The pin is the hinge of a motorcycle chain, and the whole pull goes through it: 3.6 kN in work, and the chain must not break below 20 kN.

Taking the middle of the pin as datum:

- A bushing with a 4.62 mm bore covers it from -6.0 to +6.0 mm. The pin turns in it, with little oil.
- An outer plate, 2.0 mm thick with a 4.46 mm hole, starts at 6.15 mm on each side. The pin must be fast in both plates, and neither may creep off, however long the chain is shaken.
- Nothing may reach further than 10 mm from the middle.

One plate goes on before the pin enters the chain and the other afterwards, from the far end. The pin is never taken out again. We need 36 million a year.

The pin needs a hard skin to turn in the bushing and a tough core to take shear. That points to case-hardening steel 16MnCr5, cropped from wire, case hardened to about 60 HRC and ground centreless.

One diameter, 4.51 mm, serves the whole length: 0.05 mm tight in the plates, 0.11 mm free in the bushing. It shears on two sections of 16.0 mm², and at about 800 MPa that is 25.6 kN. The pressure in the bushing is 3,600 / (4.51 × 12) = 67 MPa.

The press fits hold the plates, and staking secures them. Once both plates are on, four flats at 40° are struck into each end. They leave a 3.4 mm square top and spread the end to 4.8 mm, 0.17 mm a side over the hole. The spread is small because the skin is hard, and cracks must be looked for on the first lots. Each end stands 1.3 mm proud, for 18.9 mm overall.

The model, in CadQuery:

```python
"""Pin. As staked: four flats spread each end over its plate."""

import cadquery as cq

INNER_WIDTH = 8.0  # 7.94 at least
PLATE_T = 2.0
BUSHING_L = INNER_WIDTH + 2 * PLATE_T
SIDE_PLAY = 0.3  # of an inner link between its outer plates
PIN_D = 4.51  # size 428H
OUTER_GAP = BUSHING_L + SIDE_PLAY
GRIP = OUTER_GAP + 2 * PLATE_T
HEAD_D, HEAD_H = 4.8, 1.3
STAKE_TOP, STAKE_ANGLE = 3.4, 40  # the square left between four staked flats, and their slope

pin = (
    cq.Workplane("XY")
    .circle(PIN_D / 2)
    .extrude(GRIP / 2)
    .faces(">Z")
    .workplane()
    .circle(HEAD_D / 2)
    .extrude(HEAD_H)
)

stake = (
    cq.Workplane("XY")
    .box(HEAD_D, HEAD_D, HEAD_H, centered=(True, True, False))
    .rotate((0, 0, 0), (0, 1, 0), STAKE_ANGLE)
    .translate((STAKE_TOP / 2, 0, GRIP / 2 + HEAD_H))
)
for i in range(4):
    pin = pin.cut(stake.rotate((0, 0, 0), (0, 0, 1), 90 * i))

result = pin.mirror("XY", union=True)
```
